We need one half of a joint between a landing leg and the crossbar that keeps two legs from spreading. The datum is where the two tube axes meet. Both tubes are heat-treated aluminium. The leg is 25 mm across and runs straight through. The crossbar is 20 mm across with a 1.5 mm wall, lies at 97.7° to the leg's downward direction, and stops 17 mm from the leg's axis.

Both tubes are cross-drilled square to the plane of their axes, the leg only to within 3°: the leg 5.5 mm, 24 mm below the datum; the bar 4.5 mm, 38 mm out. Your half covers one side of that plane, and a second half closes from the other.

In a 5 g landing at 101 kg a leg carries 1.24 kN. The leg splays by 8° and the bar sits well above its foot, so the bar is pulled with up to about 400 N. Mud, fertiliser and water are normal. Make 80,000 a year.

Two shells bolted round the tubes avoid welding heat-treated aluminium. At 80,000 a year a moulding in 30% glass-filled nylon is cheap, and it does not corrode against the tubes.

The bore for the leg is 25 mm, and the half stops 0.3 mm short of the middle plane, so the bolts clamp the leg before the halves meet. The bar's bore is 20.3 mm, and its bolt takes the pull: 400 N on two 1.5 mm tube walls is about 33 MPa under an M4.

Walls are a little over 3 mm. The shell holds 72 mm of leg and reaches about 52 mm along the bar, past its bolt. A flat web fills both corners between the sleeves, so the bar cannot tilt easily. Round 11 mm bosses bring both bolt seats to one height, 16.8 mm from the plane, so both bolts are the same length. All of it draws square to the seam.

CAD program (CadQuery, mm):

```python
"""Tee lid. The origin is where the tube axes meet; z points down the leg, and this half lies at +y."""

import math
import cadquery as cq

SKID_D = 25
BAR_D = 20
TEE_BOLTS = (24, 38)


def sin(a):
    return math.sin(math.radians(a))


def cos(a):
    return math.cos(math.radians(a))


ALONG_Y = "ZX"  # sketch (z, x), depth +y
TEE_ANGLE = 7.7
TEE_BRANCH = cq.Plane(origin=(0, 0, 0), xDir=(0, 1, 0), normal=(cos(TEE_ANGLE), 0, -sin(TEE_ANGLE)))
TEE_SEAT, TEE_GAP = 16.8, 0.3
TEE_SPOTS = [(TEE_BOLTS[0], 0), (-TEE_BOLTS[1] * sin(TEE_ANGLE), TEE_BOLTS[1] * cos(TEE_ANGLE))]

# tube sleeves and the web between them
skid_sleeve = cq.Workplane("XY").circle(31.5 / 2).extrude(40, both=True)
bar_sleeve = cq.Workplane(TEE_BRANCH).circle(26.5 / 2).extrude(60)
web = (
    cq.Workplane(ALONG_Y)
    .polyline([(-33, 14), (33, 14), (4, 40), (-14, 40)])
    .close()
    .extrude(2.5, both=True)
)

# drafted outline that trims the sleeve ends
envelope = (
    cq.Workplane(ALONG_Y)
    .polyline([(-36, -20), (36, -20), (36, 57.4), (-36, 47.6)])
    .close()
    .extrude(20, taper=1)
)

# bolt bosses and their cored holes
bosses = cq.Workplane(ALONG_Y).pushPoints(TEE_SPOTS).circle(11 / 2).extrude(TEE_SEAT, taper=1)
bolt_holes = cq.Workplane(ALONG_Y).pushPoints(TEE_SPOTS).circle(4.3 / 2).extrude(18, taper=-0.6)

# tube bores
skid_bore = cq.Workplane("XY").circle(SKID_D / 2).extrude(100, both=True)
bar_bore = cq.Workplane(TEE_BRANCH).circle((BAR_D + 0.3) / 2).extrude(100)

# everything below the parting face
below_gap = cq.Workplane("XY").box(200, 50, 200).translate((0, TEE_GAP - 25, 0))

result = (
    skid_sleeve.union(bar_sleeve)
    .union(web)
    .intersect(envelope)
    .union(bosses)
    .cut(skid_bore)
    .cut(bar_bore)
    .cut(bolt_holes)
    .cut(below_gap)
)
```
